Once per turn, a rotary table has to trip an inductive switch to find its home position. Design the target that rides on the turntable.

It sits on a flat milled in the turntable's ring, 703 mm from the table's axis. The flat is 106 mm long in the direction of turning and 21 mm high. Its middle is the datum, with M6 threads at ±15 mm along it, 12 mm deep. The switch is an M12 type that senses steel at up to 4 mm. It points at the datum, and its face is 35 mm out from the flat; we want a 2 mm gap.

The target passes over the drive's worm, which is 98 mm across; its axis runs 62 mm out from the flat and 55 mm below the datum. The worm's housing begins 38 mm out.

The table turns at up to 2.78 rpm. Oil splashes everything here, and there is no load worth naming. Quantity: 20 a year.

A plain steel block does this job. The switch's 4 mm range holds for steel and would shrink with aluminium or brass, so I take C45 flat bar, mill it to length, drill it and blacken it.

The block is 33 mm high from the flat, which leaves the 2 mm gap to the switch. Its face is 20 mm high, 4 mm more than the 12 mm switch on each side, so a small error in height does not weaken the signal. The same 20 mm fits the flat with 0.5 mm to spare above and below, and the lower edge clears the worm by 4.3 mm.

Along the direction of turning it is 50 mm long. At full speed it moves at 2π x 736 x 2.78 / 60 = 214 mm/s, so the signal lasts 0.23 s.

Two M6 screws go through from the outer face. Their heads are sunk 7 mm deep, so they cannot touch the switch.

CAD program (FreeCAD, mm):

```python
"""Home dog."""

import FreeCAD as App
import Part
from FreeCAD import Vector

CLEAR = {4: 4.5, 5: 5.5, 6: 6.6, 8: 9, 10: 11, 12: 13.5, 16: 17.5, 24: 26, 30: 33}  # ISO 273
SINK = {4: 8, 5: 10, 6: 11, 8: 15, 10: 18, 12: 20, 16: 26, 24: 40, 30: 50}  # DIN 974
SUNK = {d: d + 1 for d in SINK}  # depth of a counterbore
DOG = (50, 20)
DOG_TIP_R = 736
DOG_SCREW_X = 15
DOG_FLAT = 2
CARRIER_R = (647, 705)  # the turntable's ring that carries the wheel
DOG_H = DOG_TIP_R - CARRIER_R[1] + DOG_FLAT


def drill(shape, places, *steps):
    """A stepped hole down from each place: (diameter, depth) from the mouth inward."""
    for place in places:
        for d, depth in steps:
            shape = shape.cut(Part.makeCylinder(d / 2, depth, place, Vector(0, 0, -1)))
    return shape


def counterbore(shape, places, d, through):
    return drill(shape, places, (SINK[d], SUNK[d]), (CLEAR[d], through))


dog = Part.makeBox(*DOG, DOG_H, Vector(-DOG[0] / 2, -DOG[1] / 2, 0))
dog = counterbore(dog, [Vector(s * DOG_SCREW_X, 0, DOG_H) for s in (-1, 1)], 6, DOG_H)

result = dog
Part.show(result)
```
